Positions are along the axis from the generator housing's front face, rearwards positive. The shaft carries a wind turbine's blades in front and the magnet rotor inside.

- Blade hub: 20 mm bore, right-hand M20 x 2.5 thread, 20 mm long, tip at -53 mm. This end stands in the rain. The blades turn clockwise, seen from the front.
- Two bearings, 20 mm bore and 14 mm wide, from -7.95 and from 94 mm. Inner rings are 28.6 mm across, pressed on.
- Rotor packs: 26 mm bore, from 27 to 73 mm, pressed on from the rear. A parallel key 8 x 7 x 50 mm drives them and must stand 3 mm proud of the 26 mm seat.

Braking by the generator gives 50 N m between rotor and blades. Thrust is 300 N either way, into the bearings. The volume is 3,000 a year.

The exposed thread decides the material: stainless steel 304 needs no coating that a hub would scrape off. The shaft is turned from bar, the keyway is milled, and the journals and rotor seat are ground in one holding so that they run true together.

The weakest section is the thread root, 16.8 mm: 50 N m gives 54 MPa in torsion.

No key or flat drives the blade hub: a nut on the thread clamps it. Driving and braking both urge the hub clockwise on the shaft, which tightens a right-hand thread. Blades made to turn the other way would unscrew the nut and come off, so they must not be fitted. The shaft has no shoulder in front either: the hub needs a nose or a spacer, at most 28 mm across, that stops against the front inner ring at -7.95 mm.

The front end is 19.96 mm, so the bearing slides over it to its 20.01 mm journal. Shoulders of 25.5 mm on the inner side of each journal pass thrust to the inner rings. They are also smaller than the packs' 26 mm bore, so the packs pass the rear one freely.

The rotor seat is 26.03 mm, a 0.03 mm press, and ends at a 30 mm collar. The keyway is 4 mm deep and runs from 30 to 80 mm, 7 mm beyond the seat, so a pack finds the key before the press fit grips. Reliefs 2 mm wide clear the grinding wheel at the shoulders.

The model, in CadQuery:

```python
"""Shaft."""

import math
import cadquery as cq

BODY_L = 100
HUB_H = 12
STOCK = 0.5
HUB_WEB = 3
BEARING_W = 14
CLIP_GROOVE_W = 1.85
CLIP_EDGE = 2.2
CLIP_Y = -HUB_H + CLIP_EDGE
FRONT_BEARING_Y = CLIP_Y + CLIP_GROOVE_W
SHIM_T = 0.5  # DIN 988, picked from 0.2 to 1; behind the rear bearing it leaves 0.1 to 0.2 of end float
SEAT_FLOOR_Z = -HUB_H + HUB_WEB + STOCK
REAR_BEARING_Y = BODY_L - SEAT_FLOOR_Z - SHIM_T - BEARING_W
STACK = 46
STACK_Y = (BODY_L - STACK) / 2
KEY_W = 8
KEY_H = 7
KEY_L = 50
KEY_SINK = 4
KEY_Y = 55  # the key reaches past the seat, so that a pack finds it before the press fit grips
TIP_Y, THREAD_D, THREAD_PITCH, THREAD_L, TIP_CHAMFER = -53, 20, 2.5, 20, 1.5  # ISO M20 x 2.5, right-handed
THREAD_MINOR_D, THREAD_ROOT_W = 16.8, 0.4  # pitch diameter 18.27, class 6g
JOURNAL_D, LEAD_IN, RELIEF, RELIEF_W = 20.01, 0.5, 0.4, 2  # journals k5; reliefs at shoulders
SHOULDER_D, ROTOR_BORE, ROTOR_GRIP, COLLAR_D, COLLAR_L = 25.5, 26, 0.03, 30, 5


def tan(degrees):
    return math.tan(math.radians(degrees))


SHAFT_STEPS = [  # diameter, from, to
    (THREAD_D - 0.04, TIP_Y, FRONT_BEARING_Y),  # the bearing slides over this
    (JOURNAL_D, FRONT_BEARING_Y, FRONT_BEARING_Y + BEARING_W),
    (SHOULDER_D, FRONT_BEARING_Y + BEARING_W, STACK_Y - COLLAR_L),
    (COLLAR_D, STACK_Y - COLLAR_L, STACK_Y),
    (ROTOR_BORE + ROTOR_GRIP, STACK_Y, STACK_Y + STACK),
    (SHOULDER_D, STACK_Y + STACK, REAR_BEARING_Y),
    (JOURNAL_D, REAR_BEARING_Y, REAR_BEARING_Y + BEARING_W),
]
SHAFT_RELIEFS = [(JOURNAL_D, FRONT_BEARING_Y + BEARING_W - RELIEF_W), (ROTOR_BORE, STACK_Y), (JOURNAL_D, REAR_BEARING_Y)]  # diameter, from


def thread_turn():
    """One turn of the thread's groove."""
    root, flank = THREAD_MINOR_D / 2, (THREAD_D - THREAD_MINOR_D) / 2 + 0.1
    top = THREAD_ROOT_W / 2 + flank * tan(30)
    helix = cq.Wire.makeHelix(THREAD_PITCH, THREAD_PITCH, root)
    return (
        cq.Workplane("XZ")
        .polyline([(root, THREAD_ROOT_W / 2), (root, -THREAD_ROOT_W / 2), (root + flank, -top), (root + flank, top)])
        .close()
        .sweep(cq.Workplane(obj=helix), isFrenet=True)
    )


def make_ring(outside, bore, width):
    return cq.Workplane("XY").circle(outside / 2).circle(bore / 2).extrude(width)


groove = thread_turn()
shaft = cq.Workplane("XY")
for d, start, end in SHAFT_STEPS:
    shaft = shaft.union(cq.Workplane("XY", origin=(0, 0, start)).circle(d / 2).extrude(end - start))
for d, start in SHAFT_RELIEFS:
    shaft = shaft.cut(make_ring(COLLAR_D, d - 2 * RELIEF, RELIEF_W).translate((0, 0, start)))
shaft = shaft.faces("<Z").edges().chamfer(TIP_CHAMFER)
shaft = shaft.faces(">Z").edges().chamfer(LEAD_IN)
for turn in range(-1, round(THREAD_L / THREAD_PITCH)):
    shaft = shaft.cut(groove.translate((0, 0, TIP_Y + turn * THREAD_PITCH)))
keyway = (
    cq.Workplane(cq.Plane(origin=(ROTOR_BORE / 2 - KEY_SINK, 0, KEY_Y), xDir=(0, 0, 1), normal=(1, 0, 0)))
    .slot2D(KEY_L, KEY_W)
    .extrude(KEY_H)
)

result = shaft.cut(keyway)
```
